A filter wheel turns in a round drum on the sample chamber of a fluorescence spectrophotometer. This part closes the drum's open end against room light and carries the wheel's motor. Yearly need: 300.

Sizes in mm from the motor's axis and its mounting face:

- Drum: 96 outside, 90 inside, with four 9 mm lugs on a 70 square for 2.9 mm tapping screws.
- Stepper motor outside the drum: pilot 22 diameter, 2 high; four M3 threads, 4 deep, on a 26 square parallel to the lugs' square.
- A fixed light tube, 25 diameter, enters the drum parallel to the axis, 32 to one side, midway between two lugs. It slides through at assembly.
- The wheel's hub, 12 diameter, ends 6 from the mounting face.
- The motor finds its zero by running a 3 mm screw against a stop. The screw turns with the hub, 9 from the mounting face, and reaches to radius 18. Stall torque is 0.18 N m.

One flat plate can close the drum, centre the motor and hold the stop. It is 5 mm 6061-T6, laser cut, with the fitted holes drilled and reamed afterwards, then anodised black because its inner side faces the light path.

The thickness suits its neighbours. The hub ends 6 mm from the motor's face, so 1 mm stays free. M3 x 8 screws reach 3 mm into the motor's 4 mm threads.

The outline wraps the 96 mm drum and its four lugs, so the whole rim is covered. The centre hole is 22.1 mm for the 22 mm pilot. The tube's hole is 25.8 mm, which leaves 0.4 mm all round for sliding in.

A 3 mm dowel pressed into a reamed hole at 15.5 mm radius is the stop. At stall it takes 0.18/0.0155 = 12 N, 4 mm above the plate. That bends it with 46 N mm, or 46/2.65 = 17.4 MPa, which is little for a steel pin. About 3 mm of metal remains between pin and pilot hole.

CAD program (build123d, mm):

```python
"""Filter plate. Shuts the filter drum and carries the motor; the sample tube passes through it."""

import math
from typing import NamedTuple
from build123d import *

UP = Rot(0, 0, 0)
DOWN = Rot(180, 0, 0)
PITCH = {2: 0.4, 3: 0.5, 4: 0.7, 5: 0.8, 6: 1, 14: 1, 22: 1, 27: 0.75}
CUT, BOTH = Mode.SUBTRACT, (-1, 1)
TIGHT = 0.03  # a pressed pin's hole is reamed so much under size


class Holes(NamedTuple):
    """Like holes; each place is a mouth, its z out of the metal. kind: drill, flat (a flat floor), ream, bore, tap or sink."""
    places: list
    d: float
    depth: float
    kind: str = "drill"
    blind: bool = False


def spots(way, points):
    return [Pos(*p) * way for p in points]


def grid(dx, dy, z=0, x=0, y=0):
    return [(x + i * dx / 2, y + j * dy / 2, z) for i in BOTH for j in BOTH]


def polar(r, angle, x=0):
    return x + r * math.cos(math.radians(angle)), r * math.sin(math.radians(angle))


def raised(places, by):
    return [p * Pos(0, 0, by) for p in places]


PLATE_T = 5
SLIT_STOP_R = 15.5
MOTOR_SCREWS = spots(UP, grid(26, 26))  # NEMA 14 flange
TUBE_D = 25
FILTER_R = 32
DRUM_D = 96
DRUM_LUG = 9
DRUM_SCREWS, FILTER_STOP_AT = spots(DOWN, grid(70, 70)), 70
FILTER_STOP = Pos(*polar(SLIT_STOP_R, FILTER_STOP_AT), 0) * DOWN


def rod(d, z0, z1, mode=Mode.ADD):
    with Locations((0, 0, (z0 + z1) / 2)):
        Cylinder(d / 2, z1 - z0, mode=mode)


def turned(outline, mode=Mode.ADD):
    """A closed outline of radius and z, revolved about z."""
    revolve(Plane.XZ * Face(Wire.make_polygon(outline)), Axis.Z, mode=mode)


def pierce(*sets):
    for h in sets:
        with Locations(*h.places):
            rod(h.d, -h.depth, 0.5, CUT)
            if h.blind and h.kind != "flat":  # down to the drill's point
                pitch = PITCH[h.d] if h.kind == "tap" else 0
                r, floor = (h.d - pitch) / 2, -h.depth - 2 * pitch
                with BuildPart() as point:
                    turned([(0, 0), (r, 0), (r, floor), (0, floor - 0.6 * r)])
                add(point.part, mode=CUT)
            if h.kind == "sink":
                Cone(0, h.d, h.d, align=(Align.CENTER, Align.CENTER, Align.MAX), mode=CUT)


FILTER_PLATE_HOLES = [Holes([DOWN], 22.1, PLATE_T), Holes([Pos(-FILTER_R, 0) * DOWN], TUBE_D + 0.8, PLATE_T), Holes(raised(MOTOR_SCREWS, PLATE_T) + DRUM_SCREWS, 3.4, PLATE_T),
                      Holes([FILTER_STOP], 3 - TIGHT, PLATE_T, "ream")]

with BuildPart() as plate:
    with BuildSketch():
        Circle(DRUM_D / 2)
        with Locations(*(p.position for p in DRUM_SCREWS)):
            Circle(DRUM_LUG / 2)
        make_hull()
    extrude(amount=PLATE_T)
    pierce(*FILTER_PLATE_HOLES)

result = plate.part
```
